An air cylinder rocks 17° between two frame legs. On each side it needs a journal that can be taken off, so that the cylinder lifts out without spreading the legs.

The leg is 3 mm thick with a 10 mm hole, which has a 0.3 mm lead-in at each mouth, and stands 0.25 mm from a flat on the cylinder's head. In that flat is a round seat, 10 mm in diameter and 1.5 mm deep, with an M5 thread 6.8 mm deep below its floor. The thread must not be asked to locate the journal or to carry shear. The leg must not wander off sideways.

Each side takes 204 N at most, reversing every stroke for 500,000 cycles, with grease from assembly and coolant around. 4,000 a year.

The seat can take the side load, so the journal is a flanged sleeve that plugs into it and the M5 screw only holds it there. The journal is 9.95 mm in diameter and 5 mm long: 1.5 mm in the seat, 3 mm through the leg and 0.25 mm of play on each side.

The 17 mm flange, 3 mm thick, keeps the leg in place. With a 5.5 mm bore and 8 mm of total length, an M5 x 14 screw engages 6 mm and stays clear of the thread's end.

Between its lead-ins the hole bears over 2.4 mm. Pressure on the leg is only 204 / (10 x 2.4) = 8.5 MPa, but the journal rubs for half a million cycles. It is turned from 16MnCr5, case hardened and ground, and the flange is plated. A 0.2 mm radius fills the corner under the flange and lies within the hole's 0.3 mm lead-in. A 0.5 mm radius is too large: the load presses the hole against the journal, so a leg that moves outward would rub with its edge on the radius from 0.5 - 0.3 = 0.2 mm before it reaches the flange's face.

The model, in FreeCAD:

```python
"""Trunnion."""

import FreeCAD as App
import Part
from FreeCAD import Vector

PLATE_T = 3  # the frame's leg
SIDE_PLAY = 0.25
FIT = 0.05  # running clearance, taken off each shaft
CHAMFER = 0.5
ROOT_R = 0.2  # under the flange, within the 0.3 mm lead-in of the leg's hole
TRUNNION_FLANGE_D, TRUNNION_FLANGE_T = 17, 3
TRUNNION_D = 10
TRUNNION_BORE = 5.5
TRUNNION_SUNK = 1.5
TRUNNION_L = TRUNNION_SUNK + PLATE_T + 2 * SIDE_PLAY


def half_section(points):
    """Half the section of a round piece, from (diameter, z) points."""
    return Part.Face(Part.makePolygon([Vector(p[0] / 2, 0, p[1]) for p in points + points[:1]]))


d, top = TRUNNION_D - FIT, TRUNNION_L + TRUNNION_FLANGE_T
trunnion = half_section([(TRUNNION_BORE, top), (TRUNNION_FLANGE_D - 2 * CHAMFER, top), (TRUNNION_FLANGE_D, top - CHAMFER),
                         (TRUNNION_FLANGE_D, TRUNNION_L), (d, TRUNNION_L), (d, CHAMFER), (d - 2 * CHAMFER, 0),
                         (TRUNNION_BORE, 0)]).revolve(Vector(0, 0, 0), Vector(0, 0, 1), 360)
root = [e for e in trunnion.Edges if isinstance(e.Curve, Part.Circle)
        and abs(e.Curve.Radius - d / 2) < 1e-4 and abs(e.Curve.Center.z - TRUNNION_L) < 1e-4]
trunnion = trunnion.makeFillet(ROOT_R, root)

result = trunnion
Part.show(result)
```
